Snow and splashes land first on this cover, which closes the electronics of a survey drone and holds its sensors. From its rim (z = 0, x forward), it sits on foam along an outline from x = −121 to 137, 112 mm wide and narrowing to 70 mm at the nose, and rests on posts 17 mm up at (−25, ±45) and (96, ±41) with 2.9 mm screws. It carries a 16 mm button at x = −55, a 20 mm beacon at x = −12, a 46 x 24 mm socket that needs a level seat at (9, −39.5), 11 mm cameras and 10 mm rangers looking out on all four sides at z = 12, two 6 mm cameras looking up at (114, ±10), two rangers looking up through 43 x 10 mm panes at (−56, ±47), and a cable clip on the right at x = 40, and it must let warm air out above a controller at x = 98; 600 a year.

Many openings in one thin, light skin suit an injection moulding, here PC-ABS with 2.2 mm walls and 1° of draft. It is 31 mm high with sloping shoulders. The roof is flat only to about 37 mm from the centre line, so a raised block gives the socket its level seat. The panes lie flush in the shoulders.

The screw heads sit in recesses with 3 mm of plastic between them and the posts. That seats the cover hard and leaves the foam its set gap. But the recesses are 8 to 9.5 mm deep and hold melted snow, and their 3.5 mm holes open inside the foam, 0.6 mm wider than the 2.9 mm screws. Water would creep past bare heads to the electronics, so each screw goes in with a ring of neutral-cure silicone under its head, of the alkoxy kind, which doesn't crack PC-ABS. The head squeezes it into the gap and still seats hard. The silicone needs a day to cure before the drone goes out in the wet, and is renewed whenever the cover comes off.

The side sensors need round holes through the walls, which slides form. The upward cameras sit at the bottom of funnels 13 mm deep, and each funnel has a 2.5 mm channel that drains over the nose, so water doesn't stand on the lens. Seven slots, 4.5 mm wide, vent the roof from x = 50 to 98, with a flat inside for a water-repellent mesh.

The part in CadQuery (millimetres):

```python
"""Top cover."""

import cadquery as cq
from math import radians, tan

DRAFT, PIN_DRAFT = 1, 0.6
PILOT = {2.2: 1.8, 2.9: 2.4, 3.5: 2.9}  # holes for thread-forming screws
TAPPING_CLEAR = {2.2: 2.5, 2.9: 3.5, 3.5: 4}
BODY_REAR = -121
BODY_Y = 56
WALL = 2.2
BODY_PLAN = [(BODY_REAR, 50), (-115, BODY_Y), (104, BODY_Y), (137, 35)]
COVER_SCREWS = [(-25, -45), (-25, 45), (96, -41), (96, 41)]
POST_H = 17
COVER_SEAT = 20
COVER_H, SHOULDER_Z = 31, 24
SIDE_FACET, REAR_FACET = ((0, 55.5, SHOULDER_Z), (0, 7, 18.5)), ((-120.5, 0, SHOULDER_Z), (-7, 0, 36))
FACETS = [SIDE_FACET, REAR_FACET, ((136.5, 0, 23), (8, 0, 26)), ((-96, 55.5, SHOULDER_Z), (-7, 7, 7)), ((104, 55.5, SHOULDER_Z), (5, 8, 25))]
EYE_Z, CAMERA_D, RANGER_D, CAMERA_XS, RANGER_XS, END_CAMERA_Y = 12, 11, 10, (-54, 68), (0, 13), 22
BUTTON_X, BUTTON_D, BEACON_X, BEACON_D = -55, 16, -12, 20
PANEL_X, PANEL_L, PANEL_W, SEAM_W = -19, 124, 66, 1.2
GRILLE_X, GRILLE_L, GRILLE_W, GRILLE_PITCH = 74, 54, 60, 8
PANE_X, PANE_L, PANE_W, PANE_T, PANE_UP = -56, 44, 11, 1, 9.5
PORT_AT = (9, -39.5)
PORT_L = 46
PORT_W = 24
PORT_SCREW_X = 17
PORT_BOSS_Z = 21
FUNNEL, FUNNEL_DEPTH, FUNNEL_EYE, FUNNEL_EYE_D, DRAIN_W = [(107, 3), (129, 3), (107, 31)], 13, (114, 10), 6, 2.5
CLIP_X = 40
CLIP_Z = 9


def mirrored(half):
    """A whole outline, anticlockwise, from its +y half."""
    return [(x, -y) for x, y in half] + half[::-1]


def rounded(points, radius, z=0, grow=0):
    """Draws a polygon with round corners at height z, then offsets it by grow."""
    outline = cq.Workplane("XY", origin=(0, 0, z)).polyline(points).close()
    return outline.offset2D(-radius).offset2D(radius + grow)


def rounded_rect(workplane, length, width, radius):
    """Draws a rectangle with round corners about a workplane's origin."""
    return workplane.rect(length - 2 * radius, width - 2 * radius).offset2D(radius)


def flared(outline, height, taper):
    """A solid that widens from an outline along its workplane's normal."""
    bottom = outline.val()
    top = bottom.offset2D(height * tan(radians(taper)), "intersection")[0]
    top = top.translate(outline.plane.zDir * height)
    return cq.Workplane(obj=cq.Solid.makeLoft([bottom, top]))


def bosses(spots, root, tip, d):
    """Drafted posts along z, d across at the tip."""
    height = abs(tip - root)
    cone = cq.Solid.makeCone(
        d / 2 + height * tan(radians(PIN_DRAFT)), d / 2, height, cq.Vector(0, 0, root), cq.Vector(0, 0, tip - root)
    )
    return cq.Workplane("XY").pushPoints(spots).eachpoint(lambda loc: cone.moved(loc), True)


def cored(spots, mouth, bottom, d):
    """Drafted holes along z, d across at half their depth."""
    return bosses(spots, mouth, bottom, d - abs(bottom - mouth) * tan(radians(PIN_DRAFT)))


def rods(spots, start, end, d, plane="XY"):
    """Cylinders square to a plane, between two heights above it."""
    return cq.Workplane(plane).workplane(offset=start).pushPoints(spots).circle(d / 2).extrude(end - start)


def block(xs, ys, zs):
    """A box between two values of x, y and z."""
    centre = tuple(sum(pair) / 2 for pair in (xs, ys, zs))
    return cq.Workplane("XY", origin=centre).box(*(abs(b - a) for a, b in (xs, ys, zs)))


def about(size, centre=0):
    return centre - size / 2, centre + size / 2


def cover_form(inset=0):
    """The faceted cover as a solid, or the room in it."""
    part = rounded(mirrored(BODY_PLAN), 3.5, grow=-inset).extrude(COVER_H - inset, taper=DRAFT)
    for (x, y, z), (u, v, w) in FACETS:
        for side in (-1, 1) if y else (1,):
            facet = cq.Plane(origin=(x, side * y, z), normal=(u, side * v, w))
            part = part.cut(cq.Workplane(facet).workplane(offset=-inset).rect(600, 600).extrude(100))
    seat = rounded_rect(  # level seat of the payload port
        cq.Workplane("XY", origin=(*PORT_AT, SHOULDER_Z - 2 - inset)),
        PORT_L + 2 - 2 * inset,
        PORT_W + 2 - 2 * inset,
        4 - inset,
    )
    part = part.union(seat.extrude(COVER_H - SHOULDER_Z + 2, taper=DRAFT))
    floor = COVER_H - FUNNEL_DEPTH - inset
    for side in (-1, 1):  # funnels of the upward cameras
        funnel = rounded([(x, side * y) for x, y in FUNNEL], 5, floor, inset - 3)
        part = part.cut(flared(funnel, FUNNEL_DEPTH + inset, 13))
        # each drains over the nose
        drain = cq.Workplane("XY", origin=(FUNNEL_EYE[0] + 15, side * (FUNNEL_EYE[1] - 2), floor))
        part = part.cut(flared(drain.rect(30, DRAIN_W + 2 * inset), FUNNEL_DEPTH + inset, DRAFT))
    return part


PANES = [
    cq.Plane(
        cq.Plane(
            origin=(PANE_X, s * SIDE_FACET[0][1], SHOULDER_Z),
            xDir=(-s, 0, 0),
            normal=(0, s * SIDE_FACET[1][1], SIDE_FACET[1][2]),
        ).location
        * cq.Location((0, PANE_UP, -PANE_T))
    )
    for s in (-1, 1)
]
PORT_SCREWS = [(PORT_AT[0] + s * PORT_SCREW_X, PORT_AT[1]) for s in (-1, 1)]
SIDE_EYES = [(x, EYE_Z, CAMERA_D) for x in CAMERA_XS] + [(x, EYE_Z, RANGER_D) for x in RANGER_XS]
END_EYES = [(-END_CAMERA_Y, EYE_Z, CAMERA_D), (END_CAMERA_Y, EYE_Z, CAMERA_D), (0, EYE_Z, RANGER_D)]
FUNNEL_EYES = [(FUNNEL_EYE[0], y) for y in about(2 * FUNNEL_EYE[1])]


def cover_outside():
    """The cover's form with the recesses that show from above."""
    part = cover_form()
    for pane in PANES:
        part = part.cut(flared(rounded_rect(cq.Workplane(pane), PANE_L, PANE_W, 3), PANE_T + 0.5, 25))
    rear = cq.Plane(origin=REAR_FACET[0], xDir=(0, 1, 0), normal=REAR_FACET[1])  # rear panel
    rear = cq.Plane(rear.location * cq.Location((0, -20, -0.5)))
    part = part.cut(flared(rounded_rect(cq.Workplane(rear), 56, 20, 5), 1, 25))
    grille = cq.Workplane("XY", origin=(GRILLE_X, 0, COVER_H))
    part = part.cut(rounded_rect(grille, GRILLE_L, GRILLE_W, 3).extrude(-0.6))
    # seam round the panel of the button and the beacon
    panel = (PANEL_X, 0, COVER_H)
    inner = rounded_rect(
        cq.Workplane("XY", origin=panel), PANEL_L - 2 * SEAM_W, PANEL_W - 2 * SEAM_W, 5 - SEAM_W
    ).extrude(-0.4)
    seam = (
        rounded_rect(cq.Workplane("XY", origin=panel), PANEL_L, PANEL_W, 5)
        .extrude(-0.4)
        .cut(inner)
        .cut(block(about(PORT_L + 4, PORT_AT[0]), about(PORT_W + 4, PORT_AT[1]), (COVER_H - 1, COVER_H + 1)))
    )
    return part.cut(seam).cut(bosses(COVER_SCREWS, COVER_H, COVER_SEAT, 6))


def cover_room():
    # pad for the cable clip's insert
    pad = cq.Workplane("XY", origin=(CLIP_X, WALL - BODY_Y, CLIP_Z - 4)).rect(8, 5)
    return (
        cover_form(WALL)
        .cut(bosses(COVER_SCREWS, COVER_H, POST_H, 10))
        .cut(bosses(PORT_SCREWS, COVER_H, PORT_BOSS_Z, 6.5))
        .cut(flared(pad, COVER_H, DRAFT))
    )


def make_top_cover():
    roof = COVER_H - WALL
    slots = (
        cq.Workplane("XY", origin=(GRILLE_X, 0, roof))
        .rarray(GRILLE_L, GRILLE_PITCH, 1, 7)
        .slot2D(GRILLE_L - 6, 4.5)
        .extrude(WALL)
    )
    part = (
        cover_outside()
        .cut(cover_room())
        .cut(rods(COVER_SCREWS, 0, COVER_H, TAPPING_CLEAR[2.9]))  # sealed by silicone under the heads
        .cut(cored(PORT_SCREWS, COVER_H, PORT_BOSS_Z, PILOT[2.9]))
        .cut(rods([(BUTTON_X, 0)], roof, COVER_H, BUTTON_D + 0.2))
        .cut(rods([(BEACON_X, 0)], roof, COVER_H, BEACON_D))
        .cut(block(about(16, PORT_AT[0]), about(10, PORT_AT[1]), (roof, COVER_H)))
        .cut(slots)
    )
    for x, z, d in SIDE_EYES:
        part = part.cut(rods([(x, z)], -BODY_Y, BODY_Y, d, "XZ"))
    part = part.cut(rods([(CLIP_X, CLIP_Z)], BODY_Y - 6, BODY_Y, 4, "XZ"))
    for y, z, d in END_EYES:
        for wall in (BODY_REAR, BODY_PLAN[-1][0]):
            part = part.cut(rods([(y, z)], *about(8, wall), d, "YZ"))
    part = part.cut(rods(FUNNEL_EYES, roof - FUNNEL_DEPTH, COVER_H - FUNNEL_DEPTH, FUNNEL_EYE_D))
    for pane in PANES:  # windows of the upward rangers
        part = part.cut(block(about(9, PANE_X), about(7.5, pane.origin.y), (SHOULDER_Z - 4, COVER_H)))
    return part


result = make_top_cover()
```
